This piece joins a drone motor's fixed core carrier to the aircraft's arm and holds the rear bearing's sleeve. Measure from the arm's pad, forwards.

The pad is 125 mm across, with six M8 bolts on a 106 mm circle at 0°, 60° and so on. The carrier's flat face lies at 21.5 mm, with six M8 threads on a 78 mm circle at the same angles and a 4 mm dowel at radius 35 mm, 30°, for clocking only. The steel sleeve is 60.07 mm outside and reaches back to 9 mm; its front end centres the carrier. A 45 mm locknut with a 49 mm washer turns behind it, and the 55 mm bearing must come out through the pad side.

Loads are 240 N m of torque, 2,500 N of forward pull, a 200 N m bending moment and 1,650 N sideways at the bearing. Cooling air must get in between the bolts to radius 45 mm. The metal reaches 100 °C. We need 100 a year.

The load passes at six places and air must pass between them, so the base is a six-lobed star, 122 mm across and 21.5 mm thick. The lobes are 20 mm wide at the arm bolts, leaving 6 mm beside each M8 thread. Between lobes the metal ends at radius 40 mm, which opens the air's way and still leaves 10 mm round the sleeve.

Bending and pull put 4 × 200/(6 × 0.106) + 2,500/6 = 1.7 kN on the worst arm bolt. The carrier screws enter from the pad side, with their heads sunk 9 mm so that the pad sits flat.

Aluminium 6061-T6 is light and machines well. The 60 mm sleeve seat and the carrier face are turned in one chucking, so they are square, and the star is milled afterwards. The sleeve is shrunk in against a shoulder. The 57 mm bore behind it clears the nut and passes the bearing. The dowel hole is 4.2 mm, so it can't fight the sleeve's centring.

The part in build123d (millimetres):

```python
"""Base."""

import math
from build123d import *

LEAD_IN, EDGE = 0.5, 0.3
DOWEL_PLAY = 0.2
CLEAR = {3: 3.4, 4: 4.5, 6: 6.6, 8: 9}
REAR_SLEEVE_D = 60
LOBES = 6
BASE_D = 122
LOBE_W = 20
SCALLOP_R = 20
SEAM_Z = 13.5
SCALLOP_REACH, SCALLOP_CORNER = 77.5, 10  # the cutter's way round, clear of the star
BASE_Z = -8
NUT_ROOM_D = 57
NUT_ROOM_L = 9
BASE_SCREW = 8
BASE_PCD = 78
BASE_CBORE = 14
BASE_CBORE_DEPTH = 9
MOUNT_BOLT, MOUNT_PCD = 8, 106  # airframe face
BASE_DOWEL = 4
BASE_DOWEL_R = 35
BASE_DOWEL_ANGLE = 30
BASE_T = SEAM_Z - BASE_Z


def polar(radius, angle):
    return radius * math.cos(math.radians(angle)), radius * math.sin(math.radians(angle))


def half_section(corners):
    """The section of a turned piece from its corners: (diameter, z), or (diameter, z, chamfer)."""
    points = []
    for before, corner, after in zip(corners[-1:] + corners, corners, corners[1:] + corners):
        here = Vector(corner[0] / 2, corner[1])
        if len(corner) == 2:
            points.append(here)
        else:
            points += [here + (Vector(other[0] / 2, other[1]) - here).normalized() * corner[2] for other in (before, after)]
    with BuildSketch(Plane.XZ, mode=Mode.PRIVATE) as section:
        Polygon(*points, align=None)
    return section.sketch


def sector(count, web, outer):
    """The room between two of count spokes, each web thick, out to a radius; it lies about +x."""
    half = 180 / count
    apex = Vector(web / 2 / math.sin(math.radians(half)), 0)
    with BuildSketch(mode=Mode.PRIVATE) as room:
        Polygon(apex, apex + Vector(polar(2 * outer, -half)), apex + Vector(polar(2 * outer, half)), align=None)
        Circle(outer, mode=Mode.INTERSECT)
    return room.sketch


def scallop():
    """The room between two lobes of the star."""
    with BuildSketch(mode=Mode.PRIVATE) as room:
        add(sector(LOBES, LOBE_W, SCALLOP_REACH))
        fillet(room.vertices().sort_by(Axis.X)[0], SCALLOP_R)
        fillet([v for v in room.vertices() if math.hypot(v.X, v.Y) > SCALLOP_REACH - 0.01 and abs(v.Y) > 1], SCALLOP_CORNER)
    return room.sketch


with BuildPart() as base:
    revolve(half_section([
        (NUT_ROOM_D, 0, LEAD_IN), (BASE_D, 0, LEAD_IN), (BASE_D, BASE_T, LEAD_IN), (REAR_SLEEVE_D, BASE_T, LEAD_IN),
        (REAR_SLEEVE_D, NUT_ROOM_L), (NUT_ROOM_D, NUT_ROOM_L)]), Axis.Z)
    with BuildSketch():
        with PolarLocations(0, LOBES, 180 / LOBES):
            add(scallop())
    extrude(amount=BASE_T, mode=Mode.SUBTRACT)
    with Locations(Rot(180, 0, 0)):
        with PolarLocations(BASE_PCD / 2, LOBES):
            CounterBoreHole(CLEAR[BASE_SCREW] / 2, BASE_CBORE / 2, BASE_CBORE_DEPTH, BASE_T)
        with PolarLocations(MOUNT_PCD / 2, LOBES):
            CounterSinkHole(MOUNT_BOLT / 2, MOUNT_BOLT / 2 + EDGE, BASE_T, 90)
    with Locations((*polar(BASE_DOWEL_R, BASE_DOWEL_ANGLE), BASE_T)):
        Hole((BASE_DOWEL + DOWEL_PLAY) / 2, BASE_T)

result = base.part
```
